- Body of a throwaway DNA spin column: holds 650 µL above a filter stack and drains it. 10 million a year.
- Datum: top face, on the axis; depths run down.
- Hangs on a tube rim at 4.2 (bore 9.46 at the rim, 9.05 at 3.5 below it). Also enters tube mouths of 8.8 to 9.3. Displaced air must escape.
- Outlet no deeper than 31.5; pushes into female Luer ports, 6% taper, mouth 4.27 to 4.315.
- Filter stack: 6.7 across, 1.5 thick, squeezed to 1.3 by a pressed-in ring, 7.1 across, 2.4 high, 0.2 chamfers.
- Lid plug: 8.45 neck, 8.7 bead at 2.5, tip at 2.8. It must snap in and seal.
- The lid's flexible PP strap, 3.8 x 0.4, meets this part 10.1 from the axis, outer face at 0.9.
- A clogged stack carries 140 N in the centrifuge.
- Meets ethanol, guanidine salts, water to 70 °C.

A joint to the lid's strap would add a step and could break, so I injection mould both in one shot of clear medical PP, which also stands the liquids.

The barrel is 8.65 mm at most. Four ribs bring it to 8.8, the tightest mouth, and hold it off the tube's wall. Four grooves 0.25 deep let air out under the 10.8 mm shoulder.

Inside, a ledge and twelve ribs carry the stack, with 0.4 mm drains between neighbours. The bore steps from 7.0 to 6.7 mm at 45°, 1.3 mm above the seat, so the ring's chamfer stops there. It is straight where it grips the ring and tapers out to 7.4 above, to leave the core.

The mouth narrows to an 8.52 mm lip, then opens to 8.6, where the bead seals with 0.1 mm of interference. The lip is low enough to strip off the core.

The spout is a 6% cone from 4.2 to 4.37 mm, so it wedges 1.5 to 2.2 mm deep in the ports.

The model, in CadQuery:

```python
"""Column. z = 0 is the spout's tip and z runs up, so the brief's datum, the top face, lies at TOP_Z."""

import math
import cadquery as cq

LEAD_IN = 0.5  # height of the mouth's lead-in
EDGE_R = 0.15
DRAFT = math.tan(math.radians(0.6))
SPOUT_D, LUER_TAPER = 4.2, 0.06
SPOUT_L, SPOUT_CHAMFER = 3.2, 0.3
SPOUT_BORE, THROAT_D, THROAT_Z = 2.6, 2.5, 3.6
FOOT_D, FOOT_Z = 8.3, 4.6
BARREL_D, SHOULDER_Z = 8.65, 25.9
COLLAR_D = 10.8  # rests on the rim of its tube, or of a 1.5 mL tube
FLANGE_D, FLANGE_H, TOP_Z = 12.8, 1.2, 30.1
SEAT_D, SEAT_Z = 6.7, 5.1
RING_BORE_D = 7  # steps in to the seat's bore, and the step stops the ring
LEDGE = 0.45  # backs the ring's whole foot
BORE_D, MOUTH_D, MOUTH_DEPTH = 7.4, 8.6, 3
ENTRY_D, RAMP_D = 9.2, 8.75  # the mouth's lead-in, from which a 4 degree ramp runs down to the lip
LIP_D, LIP_DEPTH, LIP_FLANK = MOUTH_D - 0.08, 2, 0.4  # the plug's bead snaps in under it
CROSS_W, DRAIN_W, RIB_NOSE_R = 0.4, 0.4, 0.1  # the seat's ribs, and the drains that the frit spans
RIBS, RIB_L, RIB_W, RIB_RAMP = 4, 4.5, 0.45, 0.8
RIBS_D = 8.8  # slips in its own tube, and in a 1.5 mL tube's mouth of about 9
VENT_W, VENT_DEPTH = 0.5, 0.25  # grooves under the shoulder
PIP_D, PIP_RISE, PIP_Z = 0.7, 0.08, 26.7
BEAD_DEPTH = 2.5
STRAP_W, STRAP_T, STRAP_REACH, LOOP_D = 3.8, 0.4, 11, 1.8
ROOT_T, ROOT_L = 0.6, 3.2  # the strap thickens toward the flange
STRAP_Z = TOP_Z - LOOP_D / 2  # underside of the lower leg
LOOP_X = STRAP_REACH - LOOP_D / 2
FRIT_T = 0.3
DISCS, DISC_T = 3, 0.4
PINCH = 0.2  # the ring is pressed to this depth into the stack; all the layers give
RING_H = 2.4
RING_Z = SEAT_Z + FRIT_T + DISCS * DISC_T - PINCH


def wedge_section(spread):
    """One of the seat's wedges, grown by spread on every side. Its outer end lies in the wall."""
    side = CROSS_W / 2 + DRAIN_W - spread
    shift = (DRAIN_W / 2 - spread) * math.sqrt(2)
    tip, end = (side + shift, side), SEAT_D / 2
    return (
        cq.Sketch()
        .polygon([tip, (end, side), (end, end - shift), tip])
        .vertices("<X")
        .fillet(RIB_NOSE_R + spread)
    )


def make_bore():
    """The room inside the column, from the spout's tip to the mouth. It is straight only where it grips the ring."""
    ledge_r = SEAT_D / 2 - LEDGE
    step = (RING_BORE_D - SEAT_D) / 2  # at 45 degrees, as the ring's chamfer is
    section = (
        cq.Sketch()
        .polygon([
            (0, 0), (SPOUT_BORE / 2, 0), (THROAT_D / 2, THROAT_Z), (ledge_r - EDGE_R, SEAT_Z - LEDGE), (ledge_r, SEAT_Z),
            (SEAT_D / 2 - DRAFT * (RING_Z - SEAT_Z), SEAT_Z), (SEAT_D / 2, RING_Z),
            (RING_BORE_D / 2, RING_Z + step), (RING_BORE_D / 2, RING_Z + RING_H), (BORE_D / 2, SHOULDER_Z + LEAD_IN),
            (MOUTH_D / 2 - DRAFT * (MOUTH_DEPTH - LIP_DEPTH - LIP_FLANK), TOP_Z - MOUTH_DEPTH),
            (MOUTH_D / 2, TOP_Z - LIP_DEPTH - LIP_FLANK), (LIP_D / 2, TOP_Z - LIP_DEPTH),
            (RAMP_D / 2, TOP_Z - LEAD_IN), (ENTRY_D / 2, TOP_Z), (0, TOP_Z), (0, 0)])
        .vertices(cq.selectors.BoxSelector((0, SHOULDER_Z, -1), (MOUTH_D, TOP_Z - BEAD_DEPTH, 1)))
        .fillet(2 * EDGE_R)
    )
    bore = cq.Workplane("XZ").placeSketch(section).revolve()

    # Twelve seat ribs carry the frit: eight wedges, and a cross over the throat. The liquid drains between them
    rib_h = SEAT_Z - THROAT_Z
    spread = rib_h * math.tan(math.radians(0.5))
    throat = cq.Workplane("XY", origin=(0, 0, THROAT_Z))
    wedges = (
        throat.placeSketch(wedge_section(spread), wedge_section(0).moved(cq.Location(cq.Vector(0, 0, rib_h))))
        .loft()
        .mirror("XZ", union=True)
        .mirror("YZ", union=True)
    )
    bar = (
        cq.Workplane("XY", origin=(0, 0, THROAT_Z))
        .rect(SEAT_D, CROSS_W + 2 * spread)
        .workplane(offset=rib_h)
        .rect(SEAT_D, CROSS_W)
        .loft()
    )
    ribs = wedges.union(bar)
    return bore.cut(ribs).cut(ribs.rotate((0, 0, 0), (0, 0, 1), 90))


def make_leg(length):
    """The strap's lower leg, from inside the flange out to x = length. The upper leg, its mirror image, belongs to the lid."""
    root_x = FLANGE_D / 2
    return (
        cq.Workplane("XZ", origin=(0, 0, STRAP_Z))
        .polyline([(COLLAR_D / 2, 0), (length, 0), (length, STRAP_T), (root_x + ROOT_L, STRAP_T),
                   (root_x, ROOT_T), (COLLAR_D / 2, ROOT_T)])
        .close()
        .extrude(STRAP_W / 2, both=True)
    )


flange_z = TOP_Z - FLANGE_H
shoulder_edge = (COLLAR_D / 2, SHOULDER_Z)  # stays square: the spin's load needs the whole shoulder
section = (
    cq.Sketch()
    .polygon([
        (0, 0), (SPOUT_D / 2 - SPOUT_CHAMFER, 0), (SPOUT_D / 2, SPOUT_CHAMFER),
        ((SPOUT_D + LUER_TAPER * (SPOUT_L - SPOUT_CHAMFER)) / 2, SPOUT_L), (FOOT_D / 2, FOOT_Z),
        (BARREL_D / 2, SHOULDER_Z), shoulder_edge, (COLLAR_D / 2 + DRAFT * (flange_z - SHOULDER_Z), flange_z),
        (FLANGE_D / 2, flange_z), (FLANGE_D / 2, TOP_Z), (0, TOP_Z), (0, 0)])
    .vertices(
        cq.selectors.BoxSelector((EDGE_R, SPOUT_L / 2, -1), (FLANGE_D, TOP_Z + 1, 1))
        - cq.selectors.NearestToPointSelector((*shoulder_edge, 0)))
    .fillet(EDGE_R)
)
column = cq.Workplane("XZ").placeSketch(section).revolve().cut(make_bore())

# Ribs ramp out of the barrel and keep it off the tube's wall; grooves between them let the air out under the shoulder
rib_r = RIB_W / 2 - DRAFT * (RIB_L - RIB_RAMP)
rib = (
    cq.Workplane("XZ")
    .polyline([(0, -RIB_RAMP), (RIB_W / 4, -RIB_RAMP), (rib_r, 0),
               (RIB_W / 2, RIB_L - RIB_RAMP), (0, RIB_L - RIB_RAMP)])
    .close()
    .revolve()
    .val()
)
ribs = (
    cq.Workplane("XY", origin=(0, 0, SHOULDER_Z - RIB_L + RIB_RAMP))
    .polarArray((RIBS_D - RIB_W) / 2, 180 / RIBS, 360, RIBS)
    .eachpoint(lambda loc: rib.moved(loc))
)
column = column.union(ribs)

vent_l = (FLANGE_D - BARREL_D) / 2
vents = (
    cq.Workplane("XY", origin=(0, 0, SHOULDER_Z))
    .polarArray((BARREL_D + vent_l) / 2, 0, 360, RIBS)
    .rect(vent_l, VENT_W)
    .extrude(VENT_DEPTH, both=True)
)
column = column.cut(vents)

pip = cq.Solid.makeCone(
    PIP_D / 2 + PIP_RISE, PIP_D / 2 - PIP_RISE, 2 * PIP_RISE,
    pnt=cq.Vector(0, PIP_RISE - COLLAR_D / 2, PIP_Z), dir=cq.Vector(0, -1, 0))
column = column.union(cq.Workplane(obj=pip)).union(make_leg(LOOP_X))

result = column
```
